Spilled samples can drip through a slot in a centrifuge's deck towards its mains power supply, a box 97 mm wide, 129 long and 30 high with a vented top; design the cover that leads them to drains in the floor, 3,000 a year. In mm from the bottom front corner of one long side, that side has M3 threads 12.5 and 86.5 back, 15 up; the slot lies overhead, 6 to 11 in and 64.5 to 89 back, and the drains 101 to 116 in and 44 to 85 back. The terminals, from 112 back, are wired with the cover in place, a round bowl of 115 mm radius, centred 8.5 in and 214.5 back, hangs down to 38 up, and the lid lock hangs to 64 up.

Liquid only has to be caught and led sideways, so a roof with one wall is enough. It is laser cut from 2 mm aluminium 5052-H32, whose cut edges need no coating against water, and bent once.

The wall lies against the supply's threaded side and has two 3.4 mm holes for M3 screws. The bend is 94°, so the roof falls 4° away from the wall: 106 × sin 4° = 7 mm. Its low edge ends 108 mm in, over the drains and 11 mm beyond the supply's far side, so drops miss the box. Even there the roof stays 9 mm above the vented top, which leaves room for air.

The rear edge is slanted to pass the bowl. Its nearest point is 117 mm from the bowl's centre, 2 mm outside the bowl's radius. Away from the bowl it runs back to 110.5 mm and stops short of the terminals.

CAD program (CadQuery, mm):

```python
"""Drip hood. A roof over the supply: what gets through the deck's slot runs off it to the drains in the floor.

Drawn upside down: the roof's top lies at z = 0 and the wall rises from its edge at x = 0. +y is back, and the supply's
bottom front corner, from which the brief measures, is at y = -214.5. HOOD turns the part the right way up, into the
centrifuge's coordinates, where that corner is (8.5, 214.5, 22) and the bowl's axis is z.
"""

import math

import cadquery as cq

BOTTOM = 22
CLEAR_M3 = 3.4
SHEET = 2
BEND_R = 2
SUPPLY = cq.Location((-40, 150, BOTTOM), (0, 0, 1), -90)
HOOD_SCREWS = [SUPPLY * cq.Location((x, 48.5, 15), (1, 0, 0), -90) for x in (-52, 22)]  # in the supply's side
HOOD_W, HOOD_H, HOOD_Y, HOOD_FALL = 106, 42, (104, 118, 215), 4
HOOD = (
    cq.Location((HOOD_SCREWS[0].toTuple()[0][0] - BEND_R, 0, BOTTOM + 2 + HOOD_H), (1, 0, 0), 180)
    * cq.Location((0, 0, 0), (0, 1, 0), HOOD_FALL)
    * cq.Location((0, 0, -BEND_R - SHEET))
)


def flange(width, length, angle=90):
    """A bend and its straight leg, rising from a sheet edge that lies on the y axis and looks toward +x."""

    def on_bend(radius, turn):
        a = math.radians(turn)
        return radius * math.sin(a), SHEET + BEND_R - radius * math.cos(a)

    return (
        cq.Workplane("XZ")
        .threePointArc(on_bend(BEND_R + SHEET, angle / 2), on_bend(BEND_R + SHEET, angle))
        .polarLine(length, angle)
        .polarLine(SHEET, angle + 90)
        .lineTo(*on_bend(BEND_R, angle))
        .threePointArc(on_bend(BEND_R, angle / 2), (0, SHEET))
        .close()
        .extrude(width / 2, both=True)
    )


rear, wall, front = (-y for y in HOOD_Y)
hood = (
    cq.Workplane("XY")
    .polyline([(0, front), (0, wall), (-30, wall + 2), (-62, rear), (-HOOD_W, rear), (-HOOD_W, front)])
    .close()
    .extrude(SHEET)
    .edges("|Z")
    .edges("<X")
    .fillet(3)
    .union(flange(wall - front, HOOD_H, 90 + HOOD_FALL).translate((0, (wall + front) / 2, 0)))
)
screw_hole = cq.Workplane("XY").cylinder(3 * SHEET, CLEAR_M3 / 2).val()
for p in HOOD_SCREWS:
    hood = hood.cut(cq.Workplane(obj=screw_hole.moved(HOOD.inverse * p)))

result = hood
```
